Two parallel piston rods of an air slide push one tool plate. It joins the rods, carries the tool and meets the stop on the way back. Datum: middle of the tool face; y toward the cylinder, z up.

- Rod A, 9.98 mm, at x +14: ends at y 9.5, with an M6 thread 11 deep and flats 8 apart, above and below, 3.5 long.
- Rod B, 9.98 mm, at x −14: ends at y 0.3, with a flat on top, 1 deep and 8.4 long, centred at y 6.
- The rods' pitch and length vary slightly, and the plate must not bind them.
- Stop pad, 8.5 across, meets the back at y 12, x 0, z 6.5, with up to 330 N.
- Tool: M5 threads in the face at x ±25; M4 in top and bottom edges at x ±25, y 6.
- Thrust 440 N over both rods; tool 0.4 kg.
- Room 70 × 25 mm, seen from the front.
- 10,000 a year.

One rod has to locate the plate and the other has to adapt to it. Rod A's flats suit a slot 8.6 mm wide and 2.5 deep along the back. Since the slot runs the full width, I extrude it with the 62 mm plate's 12 × 23 mm section in 6061-T6, then saw, drill and anodise.

An M6 × 12 cap screw draws rod A against the slot's floor through 3.2 mm of metal and reaches 8.8 mm into the rod. Its 6.6 mm hole lets the rod shift 0.3 mm sideways to suit the pitch. The head sinks into an 11 mm counterbore, 6.3 deep, clear of the tool.

Rod B slides in a reamed 10 mm hole through the plate. Once it has settled, an M8 set screw from above locks it on its flat.

The stop pad overlaps the slot's edge, so that edge is rounded to 0.5 mm to spare it.

The part in CadQuery (millimetres):

```python
"""Plate. Origin: the middle of the front face."""

import cadquery as cq

ROD = 10
TAP_DRILL = {4: 3.3, 5: 4.2, 6: 5, 8: 6.8}
EDGE = 0.3  # broken edges and the mouths of holes
ROD_PITCH = 28
ROD_XS = (ROD_PITCH / 2, -ROD_PITCH / 2)
PLATE_W = 62
PLATE_H = 23
PLATE_T = 12
PLATE_R = 0.5
KEY_W, KEY_DEPTH, KEY_R = 8.6, 2.5, 0.3  # the slot along its back, which takes the flats of the bolted rod
TOOL_XS = (25, -25)
FACE_THREAD, EDGE_THREAD = 5, 4
EDGE_DEPTH, EDGE_DRILLED = 6, 7.2
BOLT_HOLE, BOLT_CBORE_D, BOLT_CBORE_DEPTH = 6.6, 11, 6.3
SET_THREAD = 8


def tapped_hole(body, plane, points, thread, depth, drilled):
    """Cut countersunk tapped holes into the body, down from the plane."""
    return (
        body.copyWorkplane(cq.Workplane(plane))
        .pushPoints(points)
        .cskHole(thread, thread + 2 * EDGE, 90, depth=depth)
        .pushPoints(points)
        .hole(TAP_DRILL[thread], drilled)
    )


key_slot = (
    cq.Workplane("XY", origin=(0, PLATE_T, 0))
    .box(PLATE_W, 2 * KEY_DEPTH, KEY_W)
    .edges("|X")
    .fillet(KEY_R)
)
plate = (
    cq.Workplane("XY")
    .box(PLATE_W, PLATE_T, PLATE_H, centered=(True, False, True))
    .edges("|X")
    .fillet(PLATE_R)
    .cut(key_slot)
    .edges(cq.selectors.BoxSelector((-1, PLATE_T - 0.1, -KEY_W), (1, PLATE_T + 0.1, KEY_W)))
    .fillet(PLATE_R)  # the stop pad lands on this edge
)

plate = (
    plate.copyWorkplane(cq.Workplane("XZ"))
    .pushPoints([(ROD_XS[0], 0)])
    .cboreHole(BOLT_HOLE, BOLT_CBORE_D, BOLT_CBORE_DEPTH)
    .pushPoints([(ROD_XS[1], 0)])
    .cskHole(ROD, ROD + 2 * EDGE, 90)
    .pushPoints([(x, 0) for x in TOOL_XS])
    .cskHole(FACE_THREAD, FACE_THREAD + 2 * EDGE, 90)
)
plate = (
    plate.copyWorkplane(cq.Workplane("ZX", origin=(0, PLATE_T, 0)))
    .pushPoints([(0, ROD_XS[1])])
    .cskHole(ROD, ROD + 2 * EDGE, 90)
)

top, bottom = [
    cq.Plane(origin=(0, PLATE_T / 2, up * PLATE_H / 2), xDir=(1, 0, 0), normal=(0, 0, up))
    for up in (1, -1)
]
for side in (top, bottom):
    plate = tapped_hole(plate, side, [(x, 0) for x in TOOL_XS], EDGE_THREAD, EDGE_DEPTH, EDGE_DRILLED)
plate = tapped_hole(plate, top, [(ROD_XS[1], 0)], SET_THREAD, PLATE_H / 2, PLATE_H / 2)

result = plate
```
